- Keeps rain and knocks off a power board and a radio that hang under a drone's front floor.
- Datum: the floor's underside, on the centreline; x forward from the aircraft's middle.
- Inside: the board spans x = 265 to 343, 130 mm wide. The radio spans x = 351 to 391, 134 mm wide over its feet and 26 mm deep. Leads loop down to about 55 mm.
- The radio's antennas are built in and must work through the cover.
- Outside: a camera body behind x = 201, and a moving camera ahead of x = 417. Keep within 120 mm of the floor.
- Floor: 3 mm plate with M3 threads at x = 258 and 380, 94 mm either side.
- Leads up to 6.2 mm thick cross the edge at the rear, 24 mm to one side and 28 mm to the other, and at the front, 58 mm to that other side. They are wired before the cover goes on.
- One per aircraft, 100 a year.

Metal would shut the radio in, and a mould doesn't pay for a hundred covers. It is printed in ASA, which lets radio through and stands sunlight.

The cover is a tub, 180 x 172 mm at the floor and 90 mm deep, with 2.4 mm walls. It ends at x = 228 and 408, so it keeps 27 mm from the rear camera and 9 mm from the moving one. The walls lean in toward the bottom, by 30 mm at the rear end, and the lower edges are chamfered. Printed open side up, it grows outward gently, and only its ears need support.

Four ears reach out to the floor's threads. They are 4.2 mm thick, which leaves 3.8 mm of an M3 x 8 screw for the 3 mm plate.

Each lead gets a notch 14 mm wide and 16 mm deep. The notches are open at the rim, so the cover goes up over finished wiring and comes off without unplugging anything. They lie right under the floor plate, which shelters them.

Two 6 mm holes drain the bottom, on the centreline at x = 275 and 382. Without them, rain that runs in along a lead would stay in the tub, and could rise to the notches' lower edges, 16 mm under the floor, while the radio reaches 26 mm down. The holes lie near both ends of the flat bottom, so one of them is at the low end whether the nose is up or down.

The part in build123d (millimetres):

```python
"""Chin cover."""

from build123d import *

Z = Vector(0, 0, 1)
ON_BASE = (Align.CENTER, Align.CENTER, Align.MIN)
CLEAR = {2: 2.4, 3: 3.4, 4: 4.5, 5: 5.5, 6: 6.6, 8: 9}
CHIN_X, CHIN_W, CHIN_H, CHIN_T, CHIN_EAR_T, CHIN_EARS = (228, 408), 172, 90, 2.4, 4.2, ((258, 94), (380, 94))


def both_sides(half):
    """An outline from its half at +y."""
    return [*half, *[(p[0], -p[1], *p[2:]) for p in reversed(half)]]


def level(points, z):
    return [(p[0], p[1], z) for p in points]


def place(origin, z_dir=Z, x_dir=None):
    return Plane(origin, x_dir=x_dir, z_dir=z_dir).location


def outline(points, plane=Plane.XY):
    """A sketch through corners (x, y) or (x, y, radius)."""
    if sum(a[0] * b[1] - a[1] * b[0] for a, b in zip(points, points[1:] + points[:1])) < 0:
        points = points[::-1]
    with BuildSketch(plane) as sketch:
        Polygon(*[p[:2] for p in points], align=None)
        for x, y, r in (p for p in points if len(p) > 2):
            fillet(sketch.vertices().sort_by_distance((x, y, 0))[0], r)
    return sketch.sketch


def oblong(x0, x1, y0, y1, r=None):
    return [(x, y, r) if r else (x, y) for x, y in ((x0, y0), (x1, y0), (x1, y1), (x0, y1))]


def pad(points, start, end, plane=Plane.XY, mode=Mode.ADD):
    """Extrudes an outline from start to end along the plane's normal."""
    extrude(outline(points, plane.offset(start)), end - start, dir=plane.z_dir, mode=mode)


def pocket(points, start, end, plane=Plane.XY):
    pad(points, start, end, plane, Mode.SUBTRACT)


def boss(points, along, d, length, mode=Mode.ADD):
    with Locations(*[place(p, along) for p in points]):
        Cylinder(d / 2, length, align=ON_BASE, mode=mode)


def drill(points, along, d, depth):
    boss(points, along, d, depth, Mode.SUBTRACT)


def chin_body(inset, depth):
    """The chin as a solid, hanging from z = 0."""
    rows = [(0, 0), (depth / CHIN_H, -depth)]
    with BuildPart() as body:
        loft([outline(oblong(CHIN_X[0] + 30 * f + inset, CHIN_X[1] - 8 * f - inset, 12 * f + inset - CHIN_W / 2, CHIN_W / 2 - 12 * f - inset, 18 - inset), Plane.XY.offset(z)) for f, z in rows], ruled=True)
        chamfer(body.faces().sort_by(Axis.Z)[0].edges(), 8 - inset / 2)
    return body.part


with BuildPart() as chin:
    add(chin_body(0, CHIN_H))
    for x, y in CHIN_EARS:
        pad(oblong(x - 7, x + 7, -y - 7, y + 7, 6), -CHIN_EAR_T, 0)
    add(chin_body(CHIN_T, CHIN_H - CHIN_T), mode=Mode.SUBTRACT)
    drill(level(both_sides(CHIN_EARS), 0), -Z, CLEAR[3] + 0.2, CHIN_EAR_T)
    drill(level([(275, 0), (382, 0)], -CHIN_H), Z, 6, CHIN_T)  # drains
    for x, y in ((CHIN_X[0], 24), (CHIN_X[0], -28), (CHIN_X[1], -58)):
        pocket(oblong(y - 7, y + 7, -16, 10, 6), x - 12, x + 12, Plane.YZ)  # cable notches

result = chin.part
```
